A dispensing robot's head slides up and down this housing. Heights run from mid-stroke, depths forward from the back face. Two arms hold the back at -96 and 37 (M5 at ±12, 6 mm pin between). The motor sits behind at 132, 19 right (pilot 38.1, M5 on a 47.14 square). Inside are a 214 mm rail centred at 0, 15 left, depth 22, M3 at 40 pitch, with a stop block above (M4 at 115 and 125); at depth 8, an idler bracket at -78, 19 right (M4 at ±17, 9.8 mm sliding tongue) and a switch (M3 at 23 and 41, 34.5 left; its lead goes out through the back by a 7 mm hole at 84). Caps close -110 and 170 (M3 at ±32, depth 4; ±49.3, depth 30); a motor cover screws to the sides (M3 at 82 and 164, depth 4). The slider fills ±45.5, its wings crossing at depth 52. Two guide blocks see 300 N each. Make 300 yearly.

A channel open to the front suits all of this, and it has one section from end to end, so I extrude it in 6063-T6 and saw it to 280 mm. It is 105 mm wide and 51 mm deep.

The back web is 8 mm thick, so the motor, the idler bracket and the arms' screws all thread into it. One ridge lifts the rail to depth 22, with a 1.5 mm shoulder that the rail is pushed against. The same ridge carries on above the rail and gives the stop block's screws 10 mm of thread.

The side walls are 6 mm thick. They stand 1 mm outside the slider's neck and end 1 mm behind its wings. They are thick enough for the caps' M3 threads, which sit between two of the five shallow grooves on each outer side. The pins' holes are cut from the back, where the arms bear, and the rail's seat is milled from the front. The upper pin's hole is round, 6.02 mm across, and sets the housing's height. The lower one, 133 mm below, is an upright slot, 6.02 mm wide and 6.3 mm high, which holds the housing square and lets the two parts' spacings differ by 0.15 mm either way. With two round holes, the housing would go onto the arms' pins only if the spacings agreed within 0.02 mm, which ordinary milling of two parts doesn't ensure.

CAD program (CadQuery, mm):

```python
"""Z housing. x runs up from mid-stroke, y to the left, and z forward from the web's front face, which is at depth 8.
ARM_Z and HOOD_SCREW_Z are heights in the robot, where mid-stroke is at Z_MID."""

import cadquery as cq

Z_STROKE = 100
WEB_T = 8
SEAT = 14
Z_RAIL_L = 214
RAIL_PITCH = 40
RAIL_W = 15
Z_RAILS = (15,)
MOTOR_BOLTS = 47.14
MOTOR_PILOT = 38.1
Z_MOTOR_X = 132
Z_IDLER_X = -78
Z_BELT_Y = -19
IDLER_SCREW_Y = 17
IDLER_IN, IDLER_OUT = 7, 2.25  # the idler slides in so far that the belt passes its flange, and out to take up stretch
Z_STOP_SCREWS = (5, 15)
Z_SENSOR_Y, SENSOR_BACK, SENSOR_SCREWS = 34.5, 18, (-9, 9)
LEAD_OUT = 52
Z_MID, Z_HALF, Z_WALL, Z_WALL_TOP = 487, 52.5, 6, 43
Z_ENDS = (-110, 170)
Z_GROOVES = (8, 17, 27, 33, 38)
Z_CAP_SCREWS = [(-32, -4), (32, -4), (-49.3, 22), (49.3, 22)]
ARM_Z = (391, 524)
ARM_SCREW_X = (-12, 12)
HOOD_SCREW_Z = (569, 651)
PITCH = {3: 0.5, 4: 0.7, 5: 0.8, 6: 1, 8: 1.25}
DOWEL_D = 6
DOWEL_FREE = DOWEL_D + 0.02
PIN_SLOT = 6.3  # height of the lower pin's slot, which takes up differences in the pins' spacing


def tapped(part, plane, points, d, depth, way=-1):
    """Blind tapped holes with their core holes, going along way times the plane's normal."""
    for size, deep in ((d, depth), (d - PITCH[d], depth + 3 * PITCH[d])):
        part = part.cut(plane.pushPoints(points).circle(size / 2).extrude(way * deep))
    return part


def web_holes(part, points, d):
    """Holes through the web."""
    return part.cut(cq.Workplane("XY").pushPoints(points).circle(d / 2).extrude(-WEB_T))


def web_slot(part, x, y, length, width, r):
    """A slot through the web, its corners rounded to r."""
    tool = cq.Workplane("XY").box(length, width, WEB_T).edges("|Z").fillet(r)
    return part.cut(tool.translate((x, y, -WEB_T / 2)))


def z_housing_section():
    ribs = [p for z in Z_GROOVES for p in ((Z_HALF, z - 1.2), (Z_HALF - 0.8, z - 0.6), (Z_HALF - 0.8, z + 0.6), (Z_HALF, z + 1.2))]
    side = [(Z_HALF, -WEB_T), *ribs, (Z_HALF, Z_WALL_TOP), (Z_HALF - Z_WALL, Z_WALL_TOP), (Z_HALF - Z_WALL, 0)]
    low, high = Z_RAILS[0] - RAIL_W / 2, Z_RAILS[0] + RAIL_W / 2
    ridge = [(25, 0), (25, SEAT + 1.5), (high, SEAT + 1.5), (high, SEAT), (low, SEAT), (low, 0)]
    return side + ridge + [(-y, z) for y, z in side[::-1]]


def rounded(edge):
    """The section's outer corners and the feet of the walls and of the ridge's outer side."""
    c = edge.Center()
    at_level = any(abs(c.z - z) < 0.01 for z in (-WEB_T, 0, Z_WALL_TOP))
    return at_level and abs(c.y - (Z_RAILS[0] - RAIL_W / 2)) > 0.01


housing = (
    cq.Workplane("YZ", origin=(Z_ENDS[0], 0, 0))
    .polyline(z_housing_section())
    .close()
    .extrude(Z_ENDS[1] - Z_ENDS[0])
    .edges("|X")
    .filter(rounded)
    .fillet(0.5)
)

# rail and stop
rail_seat = cq.Workplane("XY", origin=(0, 0, SEAT))
count = int((Z_RAIL_L - 12) // RAIL_PITCH) + 1
rail_screws = [((k - (count - 1) / 2) * RAIL_PITCH, y) for y in Z_RAILS for k in range(count)]
housing = tapped(housing, rail_seat, rail_screws, 3, 8)
housing = tapped(housing, rail_seat, [(-Z_ENDS[0] + x, Z_RAILS[0]) for x in Z_STOP_SCREWS], 4, 10)

# motor, idler and home switch
motor_screws = [(Z_MOTOR_X + i * MOTOR_BOLTS / 2, Z_BELT_Y + j * MOTOR_BOLTS / 2) for i in (-1, 1) for j in (-1, 1)]
sensor_x = Z_STROKE / 2 - SENSOR_BACK
housing = web_holes(housing, [(Z_MOTOR_X, Z_BELT_Y)], MOTOR_PILOT + 0.1)
housing = web_holes(housing, motor_screws, 5)
housing = web_holes(housing, [(Z_IDLER_X, Z_BELT_Y + y) for y in (-IDLER_SCREW_Y, IDLER_SCREW_Y)], 4)
housing = web_holes(housing, [(sensor_x + x, Z_SENSOR_Y) for x in SENSOR_SCREWS], 3)
housing = web_holes(housing, [(sensor_x + LEAD_OUT, Z_SENSOR_Y)], 7)
housing = web_slot(housing, Z_IDLER_X + (IDLER_IN - IDLER_OUT) / 2, Z_BELT_Y, 13 + IDLER_IN + IDLER_OUT, 10, 3.5)  # guides the idler bracket's tongue

# arm
web_back = cq.Workplane("XY", origin=(0, 0, -WEB_T))
housing = web_holes(housing, [(z - Z_MID, ARM_SCREW_X[0]) for z in ARM_Z], 5)
housing = tapped(housing, web_back, [(z - Z_MID, ARM_SCREW_X[1]) for z in ARM_Z], 5, 9, way=1)
housing = web_holes(housing, [(ARM_Z[1] - Z_MID, 0)], DOWEL_FREE)  # the upper pin sets the height
housing = web_slot(housing, ARM_Z[0] - Z_MID, 0, PIN_SLOT, DOWEL_FREE, 2.7)  # the lower pin only sets the housing square

# end caps and hood
for s, end in zip((-1, 1), Z_ENDS):
    housing = tapped(housing, cq.Workplane("YZ", origin=(end, 0, 0)), Z_CAP_SCREWS, 3, 8, way=-s)
    hood_side = cq.Workplane("XZ", origin=(0, s * Z_HALF, 0))
    housing = tapped(housing, hood_side, [(z - Z_MID, -WEB_T / 2) for z in HOOD_SCREW_Z], 3, 6, way=s)

result = housing
```
